This cover closes the gearbox of a model servo, carries its upper bearings and bolts it to the model. Datum: the seam with the deck, z = 0; x from mid-case; mm.

- Deck: 40.5 × 20.5; lips 0.8 high, 1.2 inside its edge; dowel holes 1.5 at (18.6, 5.3) and (−18.6, −5.3)
- Output, x = 10: ball bearing 10 × 2.5 from z = 8.7; shaft 6
- Pin bushes 4 × 1.6 at x = −1.19 and −10.39, from z = 8.4
- Wheels on these lines: 17.6 to z = 5; 15.04 at z = 5.3–8.3; 15.4 to z = 0.8, hub 10.2 to z = 5
- Stop post: radius 5.3–7.7, 2 wide, z = 5–8.2; halted 92° either side of +x at 1.36 N m
- Case screws 2 mm at (±17.6, ±8), reaching z = 4.7
- Roof screws 1.7 × 14 at (3, ±8.1), 4 into the deck
- Mounting face z = 2.2; holes 4.4 on 48.5 × 9.8
- Label 10.2 × 15.3
- 30,000 a year

Bearing seat, bush seats, stops and mounting ears must keep their places relative to each other, so I make them one piece. Injection moulding in PA6-GF30 does that at 30,000 a year; the glass gives stiffness for the bearing and stops.

Side walls are 1.1 mm and the roof 1.2 mm, with 0.6° of draft on the side walls. The bearing seat is 9.98 mm, a light press on the ring, with a shoulder that touches only the outer ring. Bush seats are 3.96 mm. Two 1.49 mm pegs dowel the cover to the deck.

The stop post pushes with 1.36 N m/6.5 mm = 209 N. It lies flat on a lug over about 5.4 mm², which gives 39 MPa. Each lug joins the bearing boss to the side wall and is cored: a 1.8 mm face wall, a 1.5 mm pocket and a 1.2 mm back wall, so there is no thick lump to sink.

The ears are 2.5 mm thick with a rib on top. Their holes open to the ends through 1.6 mm slots.

CAD program (CadQuery, mm):

```python
"""Top cover. Here z = 0 is the table under the servo; the seam with the deck, the brief's datum, lies at z = 24.6 (SEAM_Z)."""

import cadquery as cq
from math import cos, radians, sqrt, tan

LENGTH, WIDTH, HEIGHT, CORNER_R = 40.5, 20.5, 36.5, 0.7
WALL, COVER_WALL = 1.2, 1.1
DRAFT, INNER_R = 0.6, 0.4
LEAD_IN = 0.3
BOTTOM_Z = 0.3  # the servo stands on the heads of its case screws
SHELL_Z = BOTTOM_Z + 5.0
DECK_Z = SHELL_Z + 12.8
SEAM_Z = DECK_Z + 6.5
LIP_T = 0.8
PEG_X = 18.6
PEG_Y = 5.3
PEG_D = 1.5
PEG_L = 1.7
PEG_PLAY = 0.01
PEG_FOOT_R = 1.0


class Gear:
    def __init__(self, module, teeth, shift=0, pressure_angle=20):
        self.module, self.teeth, self.shift, self.pressure_angle = module, teeth, shift, pressure_angle

    @property
    def pitch_d(self):
        return self.module * self.teeth

    @property
    def tip_d(self):
        return self.pitch_d + 2 * self.module * (1 + self.shift)


PINION_2, WHEEL_3 = Gear(0.4, 10, 0.2, pressure_angle=25), Gear(0.4, 36, -0.2, pressure_angle=25)
PINION_3, OUTPUT_WHEEL = Gear(0.4, 13, 0.5), Gear(0.4, 42)


def involute(angle):
    return tan(angle) - angle


def centres(a, b):
    """The distance at which two shifted gears have only the backlash that is cut into their teeth."""
    alpha = working = radians(a.pressure_angle)
    wanted = involute(alpha) + 2 * tan(alpha) * (a.shift + b.shift) / (a.teeth + b.teeth)
    for _ in range(5):
        working -= (involute(working) - wanted) / tan(working) ** 2
    return round((a.pitch_d + b.pitch_d) / 2 * cos(alpha) / cos(working), 2)


OUTPUT_X = 10.0
CENTRE_X = OUTPUT_X - centres(PINION_3, OUTPUT_WHEEL)
SECOND_X = CENTRE_X - centres(PINION_2, WHEEL_3)
GEAR_ROOM = 0.25
END_FLOAT = 0.05
BUSH_D, BUSH_H, DECK_BUSH_H, BUSH_GRIP = 4.0, 1.6, 2.15, 0.04
WHEEL_1_T, WHEEL_2_T, WHEEL_3_T, OUTPUT_T = 0.8, 1.2, 3.0, 3.8
WHEEL_1_HUB_H = 0.2
STEP, HEADROOM = 0.35, 0.3  # from one wheel up to the next, and over what turns
FLOOR_Z = SEAM_Z - 2.0
MOTOR_TOP_Z = FLOOR_Z - 2.0  # underside of the deck's motor pad; the centre pin and its bush are pressed flush with it
GEAR_1_Z = MOTOR_TOP_Z + DECK_BUSH_H + END_FLOAT
SEAT_1 = WHEEL_1_HUB_H + WHEEL_1_T
WHEEL_2_Z = GEAR_1_Z + SEAT_1 + STEP
PINION_3_Z = WHEEL_2_Z + WHEEL_2_T + STEP
OUTPUT_WHEEL_Z = PINION_3_Z + END_FLOAT
WHEEL_3_Z = OUTPUT_WHEEL_Z + OUTPUT_T + STEP
GEAR_TOP_Z = WHEEL_3_Z + WHEEL_3_T
HIGH_BUSH_Z = GEAR_TOP_Z + 2 * END_FLOAT
BEARING_D = 10
BEARING_W = 2.5
OUTER_RING_BORE = 8.8
RELIEF_H = 0.15
COVER_GRIP = 0.02
OUTPUT_FLOAT = 0.1
TOP_BEARING_Z = GEAR_TOP_Z + HEADROOM + OUTPUT_FLOAT
SPLINE_TOP_Z = BOTTOM_Z + 41.0
STOP_FROM = 5.3
STOP_T = 2.0
STOP_ANGLE = 92
LUG_FACE_WALL, LUG_POCKET, LUG_WALL = 1.8, 1.5, 1.2
TAB_Z, TAB_T, TAB_SPAN, TAB_W, TAB_R = SEAM_Z + 2.2, 2.5, 54.2, 18.9, 1.6
MOUNT_X, MOUNT_Y, MOUNT_D, MOUNT_SLOT = 48.5, 9.8, 4.4, 1.6  # standard-servo mounting pattern
TAB_RIB_SPAN, TAB_RIB_W, TAB_RIB_H = 50.4, 1.2, 0.9
TAB_BLEND_R, CORNER_FACET = 0.6, 0.9
EAVE_Z, SHOULDER_Z, ROOF_Z = SEAM_Z + 7.0, SEAM_Z + 9.0, SEAM_Z + 10.8
SHOULDER_KNEE_X, SHOULDER_BLEND_R, SHOULDER_CHAMFER = -8.5, 40, 1.5
ROOF_W, ROOF_R, ROOF_BLEND_R, ROOF_LEAN, ROOF_T = 17.3, 9.15, 8, 13, 1.2
SLOPE_TOP_X, SLOPE_FOOT_X = -15.0, -19.9
PANEL_W, PANEL_FOOT_W, PANEL_MARGIN, PANEL_DEPTH, PANEL_R = 16.0, 17.2, 0.6, 0.3, 0.5
FRAME_X, FRAME_L, FRAME_W, FRAME_H, FRAME_RIM, FRAME_DEPTH = -7.7, 11.8, 16.9, 0.8, 0.55, 0.3
PAD_D, PAD_H = 4.8, 0.4
BOSS_D, CROWN_D, CROWN_H, SHAFT_HOLE_D = 12.5, 11.0, 0.2, 6.3
BOSS_Z = BOTTOM_Z + HEIGHT - CROWN_H
BOSS_RIBS, BOSS_RIB_R, BOSS_RIB_W, BOSS_RIB_H = 6, 8.4, 0.8, 0.55
EDGE_R = 0.25
BUSH_BOSS_D, GUIDE_T, GUIDE_Y = 6.0, 1.1, 7.6
ROOF_SCREW_X, ROOF_SCREW_Y, ROOF_SCREW_Z = 3.0, 8.1, ROOF_Z - 0.8
ROOF_SEAT_D, ROOF_BOSS_D = 3.5, 3.7
ROOF_HOLE_D = 1.9
CASE_SCREW_X, CASE_SCREW_Y = 17.6, 8.0
CASE_PILOT_D = 1.7
CORNER_BOSS_R = 1.9
PILOT_SPARE = 0.7
CORNERS = [(sx * CASE_SCREW_X, sy * CASE_SCREW_Y) for sx in (1, -1) for sy in (1, -1)]
ROOF_SCREWS = [(ROOF_SCREW_X, sy * ROOF_SCREW_Y) for sy in (1, -1)]
PEGS = [(s * PEG_X, s * PEG_Y) for s in (1, -1)]
OUTPUT = [(OUTPUT_X, 0)]
BUSHES = [(CENTRE_X, 0), (SECOND_X, 0)]


def level(z):
    return cq.Workplane("XY", origin=(0, 0, z))


def placed(body, places):
    """Copies of a body at the given (x, y) places."""
    shape = body.val()
    return cq.Workplane("XY").pushPoints(places).eachpoint(lambda loc: shape.moved(loc))


def block(length, width, r, z0, z1, x=0):
    """An upright block with rounded corners."""
    return level(z0).center(x, 0).rect(length, width).extrude(z1 - z0).edges("|Z").fillet(r)


def rounded_rect(length, width, r, z):
    outline = cq.Sketch().rect(length, width)
    if r:
        outline = outline.vertices().fillet(r)
    return outline.moved(cq.Location(cq.Vector(0, 0, z)))


def drafted(length, width, r, z0, z1, taper=DRAFT):
    """A block that has the given size at z0 and narrows toward z1."""
    inset = abs(z1 - z0) * tan(radians(taper))
    return (
        cq.Workplane("XY")
        .placeSketch(
            rounded_rect(length, width, r, z0),
            rounded_rect(length - 2 * inset, width - 2 * inset, r - inset if r else 0, z1),
        )
        .loft(ruled=True)
    )


def case_block(z0, z1, inset=0):
    return drafted(LENGTH - 2 * inset, WIDTH - 2 * inset, CORNER_R, z0, z1)


def turned(*profile):
    """A solid of revolution about Z from (diameter, z) corners."""
    return (
        cq.Workplane("XZ")
        .polyline([(d / 2, z) for d, z in profile])
        .close()
        .revolve(360, (0, 0, 0), (0, 1, 0))
    )


def bore(d, z0, z1, lead=0):
    """The room of a hole that opens at z0 with a lead-in, and ends at z1."""
    way = 1 if z1 > z0 else -1
    mouth = [(d + 2 * lead, z0), (d, z0 + way * lead)] if lead else [(d, z0)]
    return turned((0, z0), *mouth, (d, z1), (0, z1))


def side_profile(*corners):
    """A side view, drawn through the whole width."""
    return cq.Workplane("XZ", origin=(0, WIDTH, 0)).polyline(corners).close().extrude(2 * WIDTH)


def corner_bosses(z0, z1, radius=CORNER_BOSS_R):
    """A boss round each case screw, joined to both walls."""
    places = [(x + radius * (1 if x > 0 else -1), y + radius * (1 if y > 0 else -1)) for x, y in CORNERS]
    return placed(drafted(4 * radius, 4 * radius, radius, z0, z1), places)


def peg_bosses(radius, z0, z1):
    """A boss round each peg, joined to the end wall and the corner."""
    places = [(x + way * radius, y + way * radius) for (x, y), way in zip(PEGS, (1, -1))]
    return placed(drafted(4 * radius, 4 * radius, radius, z0, z1, -DRAFT), places)


def roof_plan(z, inset=0):
    """The raised roof from above: straight along the motor end, round about the output."""
    end = -LENGTH / 2 + WALL + inset
    side, r, blend = ROOF_W / 2 - inset, ROOF_R - inset, ROOF_BLEND_R + inset
    run = sqrt((r + blend) ** 2 - (side + blend) ** 2)
    blend_x = OUTPUT_X - run
    touch_x = OUTPUT_X - run * r / (r + blend)
    touch_y = (side + blend) * r / (r + blend)
    return (
        level(z)
        .moveTo(end, -side)
        .lineTo(blend_x, -side)
        .tangentArcPoint((touch_x, -touch_y), relative=False)
        .threePointArc((OUTPUT_X + r, 0), (touch_x, touch_y))
        .tangentArcPoint((blend_x, side), relative=False)
        .lineTo(end, side)
        .close()
        .val()
    )


def roof_block(z0, z1, lean, inset=0):
    """The roof's plan at z0, widening down to z1."""
    spread = (z0 - z1) * tan(radians(lean))
    return cq.Workplane(obj=cq.Solid.makeLoft([roof_plan(z1, inset - spread), roof_plan(z0, inset)], True))


def shoulders(inset=0):
    end = LENGTH / 2
    knee = (SHOULDER_KNEE_X, SHOULDER_Z - inset)
    return (
        side_profile((-end, SEAM_Z), (end, SEAM_Z), (end, EAVE_Z - inset), (end - SHOULDER_CHAMFER, SHOULDER_Z - inset),
                     knee, (-end, EAVE_Z - inset))
        .edges(cq.selectors.NearestToPointSelector((knee[0], 0, knee[1])))
        .fillet(SHOULDER_BLEND_R)
    )


def under_slope(drop=0):
    """All that lies under the sloped end of the roof, lowered by drop."""
    rise = (ROOF_Z - EAVE_Z) / (SLOPE_TOP_X - SLOPE_FOOT_X)
    foot, top = SLOPE_FOOT_X - 2, SLOPE_TOP_X + 4
    foot_z, top_z = EAVE_Z - 2 * rise - drop, ROOF_Z + 4 * rise - drop
    return side_profile((foot, SEAM_Z), (LENGTH, SEAM_Z), (LENGTH, top_z), (top, top_z), (foot, foot_z))


def mounting_tabs():
    tabs = (
        block(TAB_SPAN, TAB_W, TAB_R, TAB_Z, TAB_Z + TAB_T)
        .cut(level(TAB_Z).rarray(MOUNT_X, MOUNT_Y, 2, 2).circle(MOUNT_D / 2).extrude(TAB_T))
        .cut(level(TAB_Z).rarray(TAB_SPAN, MOUNT_Y, 2, 2).rect(MOUNT_D, MOUNT_SLOT).extrude(TAB_T))
    )
    tabs = (
        tabs.edges("|Z")
        .filter(lambda e: abs(abs(e.Center().y) - MOUNT_Y / 2) < MOUNT_SLOT and abs(e.Center().x) > TAB_SPAN / 2 - 0.01)
        .fillet(2 * EDGE_R)
        .faces(">Z").edges().fillet(EDGE_R * 0.8)
    )
    rib = (
        block(TAB_RIB_SPAN, TAB_RIB_W, TAB_RIB_W / 3, TAB_Z + TAB_T, TAB_Z + TAB_T + TAB_RIB_H)
        .faces(">Z").edges().fillet(EDGE_R)
    )
    return tabs.union(rib)


def tab_blend():
    """Each tab blends into its end wall."""
    half = LENGTH / 2 + TAB_BLEND_R - 0.05
    reach = TAB_W / 2 - EDGE_R
    r, mid = TAB_BLEND_R, TAB_BLEND_R * cos(radians(45))
    return (
        cq.Workplane("XZ", origin=(0, reach, TAB_Z + TAB_T))
        .moveTo(-half + r, r)
        .threePointArc((-half + mid, r - mid), (-half, 0))
        .lineTo(half, 0)
        .threePointArc((half - mid, r - mid), (half - r, r))
        .close()
        .extrude(2 * reach)
    )


def bearing_boss():
    ribs = (
        level(ROOF_Z)
        .polarArray(BOSS_RIB_R - 1.5, 0, 360, BOSS_RIBS)
        .slot2D(3, BOSS_RIB_W)
        .extrude(BOSS_RIB_H)
        .faces(">Z").edges().fillet(EDGE_R)
    )
    drum = level(ROOF_Z).circle(BOSS_D / 2).extrude(BOSS_Z - ROOF_Z).faces(">Z").edges().fillet(EDGE_R)
    crown = turned((0, BOSS_Z), (CROWN_D + CROWN_H, BOSS_Z), (CROWN_D, BOSS_Z + CROWN_H), (0, BOSS_Z + CROWN_H))
    return drum.union(ribs).union(crown).translate((OUTPUT_X, 0, 0))


def cover_skin():
    """The top cover's outside, solid."""
    roof = (
        roof_block(ROOF_Z, EAVE_Z - 0.3, ROOF_LEAN)
        .intersect(under_slope())
        .faces(">Z").edges().fillet(EDGE_R)
    )
    foot = SLOPE_FOOT_X + PANEL_MARGIN
    panel = (
        level(EAVE_Z)
        .polyline([(foot, PANEL_FOOT_W / 2), (foot, -PANEL_FOOT_W / 2), (SLOPE_TOP_X + 1, -PANEL_W / 2), (SLOPE_TOP_X + 1, PANEL_W / 2)])
        .close()
        .extrude(ROOF_Z - EAVE_Z + 1)
        .edges("|Z").edges("<X").fillet(PANEL_R)
        .cut(under_slope(PANEL_DEPTH))
    )
    # the corners are cut back below the tabs
    facets = level(SEAM_Z).rarray(LENGTH, WIDTH, 2, 2).polygon(4, 2 * CORNER_FACET).extrude(TAB_Z - SEAM_Z, taper=DRAFT)
    skin = (
        case_block(TAB_Z, SHOULDER_Z + 1)
        .union(case_block(TAB_Z, SEAM_Z))
        .intersect(shoulders())
        .union(roof)
        .cut(panel)
        .cut(facets)
        .union(mounting_tabs())
        .union(tab_blend())
        .union(bearing_boss())
    )
    pad = placed(bore(PAD_D, ROOF_Z, ROOF_Z + PAD_H), [(CENTRE_X, 0)])
    pad_rib = level(ROOF_Z).center(CENTRE_X + PAD_D / 2, 0).rect(PAD_D, BOSS_RIB_W * 0.8).extrude(PAD_H)
    frame_top = ROOF_Z + FRAME_H
    return (
        skin.union(pad)
        .union(pad_rib)
        .union(block(FRAME_L, FRAME_W, EDGE_R, ROOF_Z - EDGE_R, frame_top, FRAME_X))
        .cut(block(FRAME_L - 2 * FRAME_RIM, FRAME_W - 2 * FRAME_RIM, EDGE_R, frame_top - FRAME_DEPTH, frame_top, FRAME_X))
        .union(placed(bore(ROOF_BOSS_D, SHOULDER_Z - 0.5, ROOF_SCREW_Z), ROOF_SCREWS))
        .cut(placed(bore(ROOF_SEAT_D, ROOF_SCREW_Z, ROOF_Z + 1), ROOF_SCREWS))
    )


def stop_lugs(z0, z1):
    """Two cored blocks between bearing boss and side wall; at the ends of the travel the output gear's post lies flat on them."""
    length, height = WIDTH / 2 - STOP_FROM, z1 - z0
    corner = (STOP_FROM, STOP_T / 2, z0)
    core = (STOP_FROM + LUG_WALL, STOP_T / 2 + LUG_FACE_WALL, z0)
    lug = (
        cq.Workplane("XY")
        .box(length, LUG_FACE_WALL + LUG_POCKET + LUG_WALL, height, centered=False)
        .translate(corner)
        .cut(cq.Workplane("XY").box(length, LUG_POCKET, height, centered=False).translate(core))
        .rotate((0, 0, 0), (0, 0, 1), STOP_ANGLE)
        .translate((OUTPUT_X, 0, 0))
        .cut(level(z0).center(CENTRE_X, 0).circle(WHEEL_3.tip_d / 2 + 2 * GEAR_ROOM).extrude(height))
    )
    return lug.union(lug.mirror("XZ"))


def cover_room():
    """The gear room inside the top cover, round its bosses and lugs."""
    ceiling = ROOF_Z - ROOF_T
    attic = (
        roof_block(ceiling, SEAM_Z + 3, 2, ROOF_T - 0.2)
        .faces(">Z").edges().fillet(INNER_R)
        .intersect(under_slope(ROOF_T + 2 * PANEL_DEPTH))
        .intersect(case_block(SEAM_Z, ceiling, 2 * COVER_WALL))
    )
    # each roof screw runs between two ribs
    guide_places = [(ROOF_SCREW_X + sx * (ROOF_HOLE_D + GUIDE_T) / 2, sy * (GUIDE_Y + 1)) for sx in (1, -1) for sy in (1, -1)]
    guides = placed(drafted(GUIDE_T, 2, 0, ceiling, SEAM_Z), guide_places)
    return (
        case_block(SEAM_Z, SHOULDER_Z, COVER_WALL)
        .intersect(shoulders(ROOF_T))
        .union(attic)
        .cut(guides)
        .cut(placed(bore(ROOF_SEAT_D + 2 * LIP_T, TOP_BEARING_Z, ceiling), ROOF_SCREWS))
        .cut(corner_bosses(ceiling, SEAM_Z))
        .cut(peg_bosses(PEG_FOOT_R, SEAM_Z, ceiling))
        .cut(placed(bore(BUSH_BOSS_D, HIGH_BUSH_Z + 0.1, ceiling), BUSHES))
        .cut(placed(bore(BOSS_D, TOP_BEARING_Z, ceiling), OUTPUT))
        .cut(stop_lugs(WHEEL_3_Z, ceiling))
    )


cover = (
    cover_skin()
    .cut(cover_room())
    .cut(placed(bore(BEARING_D - COVER_GRIP, TOP_BEARING_Z, TOP_BEARING_Z + BEARING_W, LEAD_IN), OUTPUT))
    .cut(placed(bore(OUTER_RING_BORE, TOP_BEARING_Z, TOP_BEARING_Z + BEARING_W + RELIEF_H), OUTPUT))
    .cut(placed(bore(SHAFT_HOLE_D, TOP_BEARING_Z, SPLINE_TOP_Z), OUTPUT))
    .cut(placed(bore(BUSH_D - BUSH_GRIP, HIGH_BUSH_Z + 0.1, HIGH_BUSH_Z + BUSH_H, LEAD_IN), BUSHES))
)
for x, y in CORNERS:  # cored up to the wall
    pilot = bore(CASE_PILOT_D, SEAM_Z, SHOULDER_Z - ROOF_T if x > 0 else EAVE_Z - PILOT_SPARE, LEAD_IN)
    cover = cover.cut(pilot.translate((x, y, 0)))
cover = cover.cut(placed(bore(ROOF_HOLE_D, EAVE_Z, ROOF_Z), ROOF_SCREWS))
d, tip = PEG_D - PEG_PLAY, SEAM_Z - PEG_L
peg = turned((0, tip), (d - 2 * LEAD_IN, tip), (d, tip + LEAD_IN), (d, SEAM_Z), (0, SEAM_Z))
cover = cover.union(placed(peg, PEGS))

result = cover
```
